- Job: lower half of a pod at the tip of an aircraft's arm. It houses the motor's speed controller and helps to hold the arm. 120,000 a year.
- Datum: x outward on the arm's axis, motor near x = 0, z up.
- Arm tube: 42 mm, ending at x = −42.
- Upper half: rim 124 × 112, R 30, centred at x = −2; 1.2 mm gasket gap about z = 0. M4 threads at (−48, ±30), (44, ±27), (−90, ±30).
- Board: 74 × 84, centred at x = −2, underside z = −37; M3 screws at (−34, ±14), (30, ±24). Hot strips 10 × 36 at x = −1.5 and 26.5, with 1 mm thermal pads.
- Some pods carry a spray lance under z = −50, on M4 screws at (24, ±21).
- One 8 mm cable entry toward the arm; two 6.5 mm snap-in fittings underneath.
- Motor thrust: 180 N at x = 0.
- Rain, dust, hose rinse.

One part has to clamp a tube, keep water out and carry heat away. Die-cast A380 does all three, and at 120,000 a year the tool pays.

The walls are 2 mm. Two bars rise from the floor to 0.8 mm below the board, squeezing the 1 mm pads, and lead the transistors' heat into the case. They are cored from outside, so the casting has no thick lumps.

A half-sleeve grips the tube from x = −100, where the thrust makes 180 × 0.1 = 18 N m. A 3 mm rib at x = −48 supports the tube again near its end. A rivet at x = −76 fixes the tube's position.

Below z = −20 the sides slope in, from 109 to 80 mm wide at the floor. At the board's height there is still about 88 mm inside for its 84 mm. Board and lance screws have tapped bosses, and the breather holes lie in the floor, where water drains.

The part in CadQuery (millimetres):

```python
"""Controller case."""

import math
import cadquery as cq

DRAFT = 1
CORE_DRAFT = 2
SEAL_FITTED = 1.2
TUBE_D = 42
TUBE_SHORT = 42
SOCKET_D = 48.4
POD_L, POD_W, POD_R, POD_X, POD_DEPTH, POD_WALL = 124, 112, 30, -2, 50, 2
SLEEVE_END = -100
POD_SCREWS = [(-48, -30), (-48, 30), (44, -27), (44, 27)]
SLEEVE_SCREWS = [(-90, -30), (-90, 30)]
POD_RIVET_X = -76
ESC_Z = -37
ESC_SCREWS = [(-34, -14), (-34, 14), (30, -24), (30, 24)]
HEAT_BAR_X = (0.5, 28.5)
HEAT_BAR = (10, 36)
HEAT_GAP = 0.8
FOOT_X, FOOT_SCREWS, AERIAL_X, VENT_X, LEAD_Z = 10, [(14, -21), (14, 21)], 46, -39, -29


def tan(angle):
    return math.tan(math.radians(angle))


def outline(w, h, r, x, z):
    """A rectangle with corner radius r, centred on (x, 0) at height z."""
    plane = cq.Workplane("XY", origin=(x, 0, z))
    if not r:
        return plane.rect(w, h).val()
    a, b = w / 2, h / 2
    return (
        plane.moveTo(r - a, -b)
        .lineTo(a - r, -b)
        .tangentArcPoint((r, r))
        .lineTo(a, b - r)
        .tangentArcPoint((-r, r))
        .lineTo(r - a, b)
        .tangentArcPoint((-r, -r))
        .lineTo(-a, r - b)
        .tangentArcPoint((r, -r))
        .close()
        .val()
    )


def lofted(stages, x):
    """A solid with straight flanks through stages (height, (w, h, r))."""
    return cq.Workplane(obj=cq.Solid.makeLoft([outline(*size, x, z) for z, size in stages], True))


def slab(w, h, r, z0, z1, draft, x):
    """A block of w x h at z0, which narrows by its draft toward z1."""
    less = abs(z1 - z0) * tan(draft)
    return lofted([(z0, (w, h, r)), (z1, (w - 2 * less, h - 2 * less, r and r - less))], x)


def rods(places, d, z0, z1, draft):
    """Round bosses or holes, which narrow by their draft toward z1."""
    length = abs(z1 - z0)
    cone = cq.Solid.makeCone(
        d / 2, d / 2 - length * tan(draft), length, cq.Vector(0, 0, 0), cq.Vector(0, 0, z1 - z0)
    )
    return cq.Workplane("XY", origin=(0, 0, z0)).pushPoints(places).eachpoint(lambda loc: cone.moved(loc), True)


def hole(at, way, d, depth, tap=0, tap_depth=0):
    """A drill's shape, with its thread and its tip."""
    r = d / 2
    thread = [(tap / 2, 0), (tap / 2, tap_depth), (r, tap_depth)] if tap else [(r, 0)]
    tool = (
        cq.Workplane("XZ")
        .polyline([(0, 0), *thread, (r, depth), (0, depth + 0.6 * r)])
        .close()
        .revolve(360, (0, 0, 0), (0, 1, 0))
    )
    return tool.val().moved(cq.Plane(origin=at, normal=way).location)


UP, DOWN, ALONG = (0, 0, 1), (0, 0, -1), (1, 0, 0)
POD_GAP = SEAL_FITTED / 2  # the halves close on a gasket, so that the four screws beside the tube squeeze it
POD_INNER = POD_X - POD_L / 2
LANCE_SCREWS = [(FOOT_X + x, y) for x, y in FOOT_SCREWS]

ESC_CASE_HOLES = [
    *[hole((x, y, ESC_Z), DOWN, 2.5, 8, tap=3, tap_depth=6) for x, y in ESC_SCREWS],
    *[hole((x, y, -POD_DEPTH), UP, 3.3, 9, tap=4, tap_depth=7.5) for x, y in LANCE_SCREWS],
    *[hole((x, 0, -POD_DEPTH), UP, 6.5, 3) for x in (VENT_X, AERIAL_X)],  # a breather, and the aerial or a second breather
    hole((POD_RIVET_X, 0, -(SOCKET_D / 2 + 1)), UP, 4.1, 7),
    hole((POD_INNER, 0, LEAD_Z), ALONG, 8, 22),  # lamp and valve leads
]

skin = lofted(
    [
        (-POD_GAP, (POD_L, POD_W, POD_R)),
        (-20, (POD_L - 2, POD_W - 3, POD_R - 2)),
        (-POD_DEPTH, (POD_L - 8, 80, 14)),
    ],
    POD_X,
)
skin = skin.faces("<Z").edges().fillet(3)

# The room inside, less its rib, bosses and heat bars
room = lofted(
    [
        (-POD_GAP, (POD_L - 2 * POD_WALL, POD_W - 2 * POD_WALL, POD_R - POD_WALL)),
        (-19.6, (POD_L - 2 - 2 * POD_WALL, POD_W - 3 - 2 * POD_WALL, POD_R - 2 - POD_WALL)),
        (POD_WALL - POD_DEPTH, (POD_L - 11.6, 77.6, 13)),
    ],
    POD_X,
)
room = (
    room.cut(slab(3, 60, 0, -POD_GAP, -POD_DEPTH, -DRAFT, POD_SCREWS[0][0]))
    .cut(rods(POD_SCREWS, 12, -POD_GAP, -POD_DEPTH, -1.5))
    .cut(rods(ESC_SCREWS, 6.5, ESC_Z, -POD_DEPTH, -3))
    .cut(rods(LANCE_SCREWS, 7.5, ESC_Z - 1.6, -POD_DEPTH, -3))
)
for x in HEAT_BAR_X:
    room = room.cut(slab(*HEAT_BAR, 1, ESC_Z - HEAT_GAP, -POD_DEPTH, -CORE_DRAFT, POD_X + x))
case = skin.cut(room)

# The sleeve and its ears, and the tube's seat through sleeve, wall and rib
reach = POD_INNER + POD_WALL + 0.2 - SLEEVE_END
sleeve = (
    cq.Workplane("YZ", origin=(SLEEVE_END - 1, 0, 0))
    .circle(SOCKET_D / 2)
    .extrude(reach + 1)
    .intersect(slab(2 * reach + 10, SOCKET_D - 0.2, 0, -POD_GAP, -30, CORE_DRAFT, SLEEVE_END + reach + 5))
)
ears = slab(14, 72, 5, -POD_GAP, -4, CORE_DRAFT, SLEEVE_SCREWS[0][0])
tube = (
    cq.Workplane("YZ", origin=(SLEEVE_END - 1, 0, 0))
    .circle(TUBE_D / 2)
    .extrude(-TUBE_SHORT - SLEEVE_END + 2)
)
case = case.union(sleeve).union(ears).cut(tube)

# Screw holes, and slots in the heat bars
case = case.cut(rods(POD_SCREWS, 8, -4, -POD_DEPTH, -1.5))
case = case.cut(rods(POD_SCREWS + SLEEVE_SCREWS, 4.5, 0, -4, -3))
for x in HEAT_BAR_X:
    case = case.cut(slab(4.5, HEAT_BAR[1] - 8, 1.5, ESC_Z - 4, -POD_DEPTH, -3, POD_X + x))

for tool in ESC_CASE_HOLES:
    case = case.cut(tool)

result = case
```
